This shaft joins a robot's drive wheel to the last gear of its gearbox. Positions are along the shaft, from the gearbox's inner face, with the wheel on the minus side.

- Two ball bearings, 5 × 11 × 5 mm, at −3.6 to 1.4 and 9.4 to 14.4. They are pressed on before the shaft goes into the gearbox; the inner ring's shoulder is 6.9 mm across.
- Gear: bore section between 2.2 and 8.9. It goes on from the outer end.
- Wheel hub: grips from −11.5 to −6. It goes on last, from the minus side.
- The bores of gear and hub will be made to suit the shaft.
- Load: 15 N across the shaft at −10.5, and 0.6 N m of peak torque from gear to hub, in both directions.
- 120,000 a year, two per product.

Every piece has to pass the seats outside its own, so the diameters step up toward the middle: 4.6 mm for the wheel, 5 for the bearings and 6.4 for the gear. The nearer bearing therefore slides freely over the wheel's seat. The 6.4 collar, from 1.45 to 9.35, is also the stop for both bearings, and touches only their inner rings.

Torque governs the strength. In the 4.6 mm seat it is 16 × 600/(π × 4.6³) = 31 MPa. Bending at the nearer bearing adds 15 N × 9.4 mm on 5 mm, or 11 MPa. Plain C10C is ample.

At 120,000 a year the shape is cold headed from wire: the wheel's seat is extruded and the collar upset. Both are knurled, to carry the torque into plastic bores. Only the two bearing journals are ground. The shaft is 28.9 mm long.

The model, in OpenSCAD:

```openscad
// Axle.

$fn = 96;

TRACK = 212;
CASE_X = 116.5;
BEARING_685 = [5, 11, 5];
BEARING_Z = [-3.6, 9.4];
AXLE_D = BEARING_685[0];          // the bearings are pressed on journals ground to k5, up to the axle's collar

TYRE_Z = CASE_X - TRACK / 2;      // the tyre's middle plane lies this far inboard of the gearcase
AXLE_SEAT = [4.6, -TYRE_Z - 4, -6];
AXLE_COLLAR = [6.4, BEARING_Z[0] + 5.05, BEARING_Z[1] - 0.05];


// Knurled seats for the wheel and the output gear, and two journals.
module axle_profile(journal = AXLE_D) {
    seat = AXLE_SEAT[0] / 2;
    tip = AXLE_SEAT[1];
    neck = AXLE_SEAT[2];
    collar = AXLE_COLLAR[0] / 2;
    low = AXLE_COLLAR[1];
    high = AXLE_COLLAR[2];
    r = journal / 2;
    end = BEARING_Z[1] + 5;

    polygon([
        [0, tip], [seat - 0.4, tip], [seat, tip + 0.8], [seat, neck],
        [r, neck + 0.6], [r, low],
        [collar - 0.2, low], [collar, low + 0.4],
        [collar, high - 0.4], [collar - 0.2, high],
        [r, high], [r, end - 0.4], [r - 0.3, end], [0, end]
    ]);
}


rotate_extrude() axle_profile();
```
